We need the conductor that joins the main contactor to the main fuse in the power bay of a 66.6 V electric aircraft. Both units have a flat terminal with an M6 thread, at the same height. Take the contactor's terminal as the datum; the fuse's is 34 mm away in a straight line.

The link carries 192 A in hover and 620 A for a few seconds at full thrust. The bay is closed, so there is no cooling air, and some damp gets in when it is opened.

Watch three things nearby. The contactor's body forms a wall 12 mm to one side of the line between the terminals, ending 4 mm past the datum. On that same side a live 14 mm post stands 32 mm from the fuse terminal. Behind the datum, another live bar begins 33 mm away. Sixty a year.

This is a short, straight run between two level terminals, so a flat copper bar does it with no bends. I make it 18 mm wide and 3 mm thick. Its 54 mm² carries 192 A at 3.6 A/mm². At the holes 34 mm² is left, which gives 18 A/mm² at 620 A, and that lasts only seconds. Over 34 mm the resistance is about 11 microohms, so even the peak makes only 4 W.

Half the width is 9 mm, which leaves 3 mm to the contactor's wall and 16 mm to the live post. The ends run 9 mm past the hole centres, so 24 mm remains to the bar behind.

The two holes are 6.6 mm, which gives the M6 screws some float between separately mounted units. The blank is laser cut with 6 mm corners and tumbled to take off burrs. Tin plating keeps the contact faces from tarnishing in damp air.

The model, in CadQuery:

```python
"""Copper link."""

import cadquery as cq

CLEAR = {3: 3.4, 4: 4.5, 5: 5.5, 6: 6.6, 8: 8.4}
LINK_PITCH = 34
LINK_W = 18
LINK_T = 3

FUSE_LINK = (0, LINK_PITCH)
thickness = LINK_T

result = (
    cq.Workplane("XY", origin=((FUSE_LINK[0] + FUSE_LINK[-1]) / 2, 0, 0))
    .box(FUSE_LINK[-1] - FUSE_LINK[0] + LINK_W, LINK_W, thickness, centered=(True, True, False))
    .edges("|Z")
    .fillet(6)
    .faces(">Z")
    .workplane(origin=(0, 0, 0))
    .pushPoints([(x, 0) for x in FUSE_LINK])
    .hole(CLEAR[6])
)
```
